This is the outboard half of a control surface on a left wing; the inboard half drives it. Datum: the hinge line, from the joint between the halves outward.

- Length to the tip is 237 mm, with a fixed plate 2 mm beyond.
- The wing is 31 mm thick at the hinge at the joint and 27 mm at the tip. The trailing edge lies 157 and 142 mm aft.
- The wing's skins end 6.5 mm ahead of the hinge, and the line between must stay fine through ±20°.
- An 8 mm hinge tube is pushed in from the tip. It runs in two fixed lugs, 13 mm round and 8 mm wide, at 67 and 207 mm. The first locates the surface endwise; the second needs 2 mm of float each way.
- The inboard half has a spigot 10 mm in diameter and 6 mm long, 35 mm behind the hinge.

Hinge moment is about 0.4 N m. 60 a year.

A fine gap through ±20° needs a nose that is round about the hinge, so it turns under the skins' edges without opening. Behind it the surface carries on the wing's section. I sinter it hollow in PA12, with 0.9 mm walls, to keep weight behind the hinge low.

Slots 18 mm high clear the 13 mm lugs. The first is 8.6 mm wide, for 0.3 mm of play a side, and the second 12 mm for its float. Solid material beside each slot carries the 8.3 mm bore, and a thin rib runs aft from each to hold the skins apart. Cones on the bores catch the tube as it comes through the hollow from the tip.

The joint end is a 1.2 mm wall for glue, with a 10.3 mm hole for the spigot. Bond and spigot together pass on the 0.4 N m. An 8 mm hole in the tip end lets the powder out.

The model, in build123d:

```python
"""Left outer elevon.

x points outboard from the aircraft's middle, y aft from its nose tip, z up from the wing's chord plane.
The hinge line meets the joint at (944, 1951.5, 0) and runs 4 degrees forward toward the tip.
"""

import math
from functools import cache
from build123d import *

SPAN = 2400
SLIP = 0.3
PRINT_WALL = 0.9
ROOT_X = 106.6
LE_CRANK, LE_SWEEP, LE_BLEND = (513, 1456), (61, 18.5), 70
TE_CRANK, TE_SWEEP, TE_BLEND = (590, 2155), (-22, -7.5), 60
TE_ROOT, TE_ROOT_BLEND = 215, 25  # inboard of this the trailing edge runs square
ROOT_HALF, TIP_HALF, TE_HALF = 48, 18, 1.1  # half thicknesses
FOIL_NOSE, FOIL_TAIL = 0.07, 2.8  # wing section
ELEVON = dict(line=((707, 1968), (1181, 1935)), spar=21, pin=8, eye=13, slot=18, lugs=(30, 165, 305, 445), located=305, horn=-109, reach=70, lever=15, travel=20, joint=944)
LUG_WIDTH = 8
LUG_FLOAT, KNUCKLE = 2, 3.7  # end play each side of the other lugs, and the land beside each slot
TUBE_PIN = 12
CROSS_PIN_TOP = 10
CROSS_PIN_SEAT = 2.95
FUNNEL = 2.5
SPIGOT = (10, 7, 6)
JOINT_WALL = 1.2


def tan(degrees):
    return math.tan(math.radians(degrees))


def steps(first, last, count):
    return [first + (last - first) * k / count for k in range(count + 1)]


def spline(points):
    return Edge.make_spline([Vector(p) for p in points], parameters=list(range(len(points))))


def loop(*runs):
    """A closed outline of splines, joined by straight lines where their ends lie apart."""
    edges = []
    for run, following in zip(runs, (*runs[1:], runs[0])):
        edges.append(spline(run))
        if (Vector(run[-1]) - Vector(following[0])).length > 1e-6:
            edges.append(Edge.make_line(run[-1], following[0]))
    return Wire(edges)


def bend(distance, blend):
    """A ramp that starts at 0, rounded over the blend."""
    return blend * math.log1p(math.exp(distance / blend))


def leading_edge(x):
    inner, outer = map(tan, LE_SWEEP)
    return LE_CRANK[1] + outer * (x - LE_CRANK[0]) - (inner - outer) * bend(LE_CRANK[0] - x, LE_BLEND)


def trailing_edge(x):
    inner, outer = map(tan, TE_SWEEP)
    return TE_CRANK[1] + outer * (x - TE_CRANK[0]) - (inner - outer) * bend(TE_CRANK[0] - x, TE_BLEND) + inner * bend(TE_ROOT - x, TE_ROOT_BLEND)


def foil(t, half, tail=TE_HALF):
    """Half the thickness at the share t of the chord."""
    return tail * t + half * math.sqrt(1 - math.exp(-t / FOIL_NOSE)) * (1 - t ** FOIL_TAIL)


def wing_surface(x, t):
    half = TIP_HALF + (ROOT_HALF - TIP_HALF) * ((SPAN / 2 - x) / (SPAN / 2 - ROOT_X)) ** 1.3
    return Vector(x, leading_edge(x) + t * (trailing_edge(x) - leading_edge(x)), foil(t, half))


def wing_normal(x, t):
    return (wing_surface(x + 0.1, t) - wing_surface(x - 0.1, t)).cross(wing_surface(x, t + 1e-7) - wing_surface(x, t)).normalized()


def share(x, y):
    return (y - leading_edge(x)) / (trailing_edge(x) - leading_edge(x))


def wing_half(x, y, inset=0):
    """Height of the upper surface, or of one inset under it, aft of the nose."""
    return wing_surface(x, share(x, y)).Z - inset / wing_normal(x, share(x, y)).Z


def hinge(surface, along=0):
    """A place on a hinge line: x along it, y aft."""
    (x0, y0), (x1, y1) = surface["line"]
    return Pos(x0, y0) * Rot(0, 0, math.degrees(math.atan2(y1 - y0, x1 - x0))) * Pos(along, 0)


def hinge_y(surface, x, ahead=0):
    (x0, y0), (x1, y1) = surface["line"]
    slope = (y1 - y0) / (x1 - x0)
    return y0 + slope * (x - x0) - ahead * math.hypot(1, slope)


ALONG_X = Rot(0, 90, 0)
ON_BASE = (Align.CENTER, Align.CENTER, Align.MIN)
CUT = Mode.SUBTRACT


def rounds(places, d, low, high, mode=Mode.ADD):
    """Bosses or pins along z of each place."""
    with Locations(*(place * Pos(0, 0, low) for place in places)):
        Cylinder(d / 2, high - low, align=ON_BASE, mode=mode)


def holes(places, d, low, high):
    rounds(places, d, low, high, CUT)


def lead_ins(places, d, depth):
    """Cones at 45 degrees, round holes that run from each place against its z."""
    with Locations(*(place * Pos(0, 0, -depth) for place in places)):
        Cone(d / 2, d / 2 + depth, depth, align=ON_BASE, mode=CUT)


def block(xs, ys, zs, mode=Mode.ADD, at=Location()):
    with Locations(at * Pos(xs[0], ys[0], zs[0])):
        Box(xs[1] - xs[0], ys[1] - ys[0], zs[1] - zs[0], align=Align.MIN, mode=mode)


def sides(half):
    return -half, half


def bonded_section(whole, spigots, keep):
    """What lies below or above the plane of the spigots. The lower section carries them, and powder comes out through them."""
    d, bore, length = SPIGOT
    with BuildPart() as part:
        add(whole)
        split(bisect_by=Plane(spigots[0]), keep=keep)
        if keep == Keep.BOTTOM:
            rounds(spigots, d, -JOINT_WALL / 2, length)
        holes(spigots, bore if keep == Keep.BOTTOM else d + SLIP, -2 * JOINT_WALL, length)
    return part.part


def surface_body(surface, inset=0):
    """A control surface with a nose that is round about its hinge."""
    (x0, _), (x1, _) = surface["line"]
    stretch, sections = -hinge_y(surface, x0, 1) + hinge_y(surface, x0), []
    for x in steps(x0 + inset, x1 - inset, 8):
        y, end = hinge_y(surface, x), trailing_edge(x) - 6 * inset
        r = wing_half(x, y, inset) - 0.1
        nose = [(x, y - stretch * r * math.sin(math.radians(a)), -r * math.cos(math.radians(a))) for a in steps(0, 180, 12)]
        upper = [nose[-1], *((x, at, wing_half(x, at, inset)) for at in steps(y, end, 6)[1:])]
        sections.append(loop(nose, upper, [(x, at, -z) for _, at, z in upper[::-1]]))
    return Solid.make_loft(sections)


def surface_joint(surface):
    return Pos(surface["joint"], hinge_y(surface, surface["joint"]) + 35) * ALONG_X


def control_surface(surface, blocks):
    """Hollow, with a solid knuckle and a rib at each lug, and a solid block over each further stretch of the hinge."""
    frame = hinge(surface)
    slots = {s: LUG_WIDTH / 2 + (SLIP if s == surface["located"] else LUG_FLOAT) for s in surface["lugs"]}
    mouths = [s + half + KNUCKLE for s, half in slots.items() if not any(xs[0] < s + half + KNUCKLE < xs[1] for xs, _ in blocks)]
    with BuildPart() as room:
        add(surface_body(surface, PRINT_WALL))
        for s, half in slots.items():
            block((s - half - KNUCKLE, s + half + KNUCKLE), (-30, surface["slot"] / 2 + 2), sides(30), CUT, frame)
            block((s - 0.5, s + 0.5), (0, 75), sides(30), CUT, frame)
        for xs, ys in blocks:
            block(xs, ys, sides(30), CUT, frame)
        block(sides(40), sides(250), sides(JOINT_WALL), CUT, surface_joint(surface))
    with BuildPart() as part:
        add(surface_body(surface))
        add(room.part, mode=CUT)
        for s, half in slots.items():
            block((s - half, s + half), (-30, surface["slot"] / 2), sides(surface["slot"] / 2), CUT, frame)
        holes([Pos(x, y + 35) * ALONG_X for x, y in surface["line"]], 8, -3, 3)  # powder comes out here
        lead_ins([hinge(surface, s) * ALONG_X for s in mouths], surface["pin"] + SLIP, FUNNEL)  # the pin comes from the wing's tip
        holes([Pos(surface["joint"], hinge_y(surface, surface["joint"])) * ALONG_X], surface["pin"] + 2 * FUNNEL, *sides(2 * JOINT_WALL))
    return part.part


@cache
def elevon():
    with BuildPart() as part:
        add(control_surface(ELEVON, [((TUBE_PIN - 7, TUBE_PIN + 9), sides(7))]))
        holes([hinge(ELEVON) * ALONG_X], ELEVON["pin"] + SLIP, -5, 480)
        holes([hinge(ELEVON, TUBE_PIN)], CROSS_PIN_SEAT, -25, CROSS_PIN_TOP + 1)
        holes([hinge(ELEVON, TUBE_PIN)], 9, -25, -10)  # in the inboard half, where pliers draw the cross pin that holds the hinge tube
    return part.part


@cache
def make_left_outer_elevon():
    return bonded_section(elevon(), [surface_joint(ELEVON)], Keep.TOP)


result = make_left_outer_elevon()
```
